Needed: a bracket that carries one end of a ladder's bottom rung on the stile and keeps the base frame square.

Measure heights down from the rung's underside and lengths from the stile's axis.
- The stile is a 60 mm aluminium tube with a 1.2 mm wall. On the side facing the rung it has two 5 mm holes, at 72 and 91 mm.
- The rung is 38 mm wide, with a flat underside 1.4 mm thick and a 5 mm hole at 92 mm. It rests on the bracket.
- The rung starts at 39 mm. A plastic connector in its end rings the stile just above the bracket, 0.4 mm clear of it. It keeps the rung from moving away from the stile, but carries no weight.
- A climber's foot puts 1,470 N downward at 72 mm.
- The rubber foot on the stile begins at 134 mm, and the bracket must stay above it.
- Rivets are set from below and from the middle of the ladder, so the tool needs access there. One grip length, 4.6 mm, is stocked.
- It gets rain, mud and kicks. 100,000 a year.

The load stands out from the tube, so the bracket should be deep at the stile and taper away along the rung. An arched channel does this with little material: 98 mm high, reaching 125 mm from the axis. Injection moulded PA6-GF30 gives the shape in one shot and doesn't rust.

The top is a flat plate, 33 mm wide, on which the rung lies. At 3.2 mm it makes up the 4.6 mm grip with the rung's 1.4 mm wall. Two side webs carry the load down to a saddle about 3 mm thick, hollowed to the tube's 30 mm radius. With the tube's wall it suits the same rivet.

The two stile rivets share the weight, 735 N or 41 MPa each in shear; their pull is to be tested. The load also tips the bracket's top away from the stile, with 1,470 N × 42 mm = 62 Nm. The rivets sit too low to hold that alone. The rung holds the top in, through its rivet and its connector, which grips the stile about 95 mm above the stile rivets and so takes some 650 N. The channel is open below and toward the middle of the ladder, so the tool reaches all three rivets. The webs are drafted and thicken toward the plate, so the core pulls straight out.

CAD program (FreeCAD, mm):

```python
"""Gusset. An arched channel between the base tube and the bottom rung."""

import math

import FreeCAD as App
import Part
from FreeCAD import Vector

DRAFT = 0.75
TUBE_D = [60, 56, 52, 48, 44, 40, 36, 32]
TUBE_WALL = 1.2
RUNG_WALL = 1.4
RIVET_HOLE = 5
GRIP = 4.6
RIVET_SEAT = GRIP - TUBE_WALL - 0.3  # from a tube's face to the head
PLATE_T = GRIP - RUNG_WALL  # of what is riveted under a rung
GUSSET_L, GUSSET_H, GUSSET_W = 125, 98, 33
GUSSET_ARCH = [(112, -PLATE_T), (96, -7.5), (71, -23), (48.5, -44), (37.5, -63), (34.5, -82)]
GUSSET_RIVETS_Z = (-91, -72)
GUSSET_RIVET_X = 92

r = TUBE_D[0] / 2
floor = r + RIVET_SEAT - 0.35

arch_points = [Vector(x, -GUSSET_W / 2, z) for x, z in GUSSET_ARCH]
arch = Part.BSplineCurve()
arch.interpolate(
    Points=arch_points,
    InitialTangent=Vector(-1, 0, -0.15),
    FinalTangent=Vector(-0.05, 0, -1),
)
outline = Part.makePolygon([
    arch_points[-1],
    Vector(floor + 0.6, -GUSSET_W / 2, -GUSSET_H),
    Vector(0, -GUSSET_W / 2, -GUSSET_H),
    Vector(0, -GUSSET_W / 2, 0),
    Vector(GUSSET_L, -GUSSET_W / 2, 0),
    Vector(GUSSET_L - 0.1, -GUSSET_W / 2, -PLATE_T),
    arch_points[0],
])
profile = Part.Wire([arch.toShape()] + outline.Edges)
gusset = Part.Face(profile).extrude(Vector(0, GUSSET_W, 0))

foot = Vector(floor + 0.6, 0, -GUSSET_H)
foot_edge = min(gusset.Edges, key=lambda e: e.CenterOfMass.distanceToPoint(foot))
gusset = gusset.makeFillet(2, [foot_edge])

# the sides draw in towards the foot
top_y = GUSSET_W / 2
foot_y = top_y - GUSSET_H * math.tan(math.radians(DRAFT))
sides = Part.Face(Part.makePolygon([
    Vector(0, -top_y, 0),
    Vector(0, -foot_y, -GUSSET_H),
    Vector(0, foot_y, -GUSSET_H),
    Vector(0, top_y, 0),
    Vector(0, -top_y, 0),
])).extrude(Vector(2 * GUSSET_L, 0, 0))
gusset = gusset.common(sides)

tube = Part.makeCylinder(r, GUSSET_H, Vector(0, 0, 0), Vector(0, 0, -1))
gusset = gusset.cut(tube)

# the channel
channel_y = (GUSSET_W - 5) / 2
channel_h = GUSSET_H - PLATE_T
channel_draw = channel_h * math.tan(math.radians(DRAFT))
channel = Part.Face(Part.makePolygon([
    Vector(0, -channel_y, -GUSSET_H),
    Vector(0, channel_y, -GUSSET_H),
    Vector(0, channel_y - channel_draw, -PLATE_T),
    Vector(0, -channel_y + channel_draw, -PLATE_T),
    Vector(0, -channel_y, -GUSSET_H),
])).extrude(Vector(2 * GUSSET_L, 0, 0))
channel_floor = Part.makeCone(
    floor + channel_draw, floor, channel_h, Vector(0, 0, -PLATE_T), Vector(0, 0, -1)
)
gusset = gusset.cut(channel.cut(channel_floor))

tube_rivets = [
    Part.makeCylinder(RIVET_HOLE / 2, GUSSET_L, Vector(0, 0, z), Vector(1, 0, 0))
    for z in GUSSET_RIVETS_Z
]
rung_rivet = Part.makeCylinder(
    RIVET_HOLE / 2, GUSSET_H, Vector(GUSSET_RIVET_X, 0, 0), Vector(0, 0, -1)
)
for rivet in tube_rivets + [rung_rivet]:
    gusset = gusset.cut(rivet)

result = gusset.removeSplitter()
Part.show(result)
```
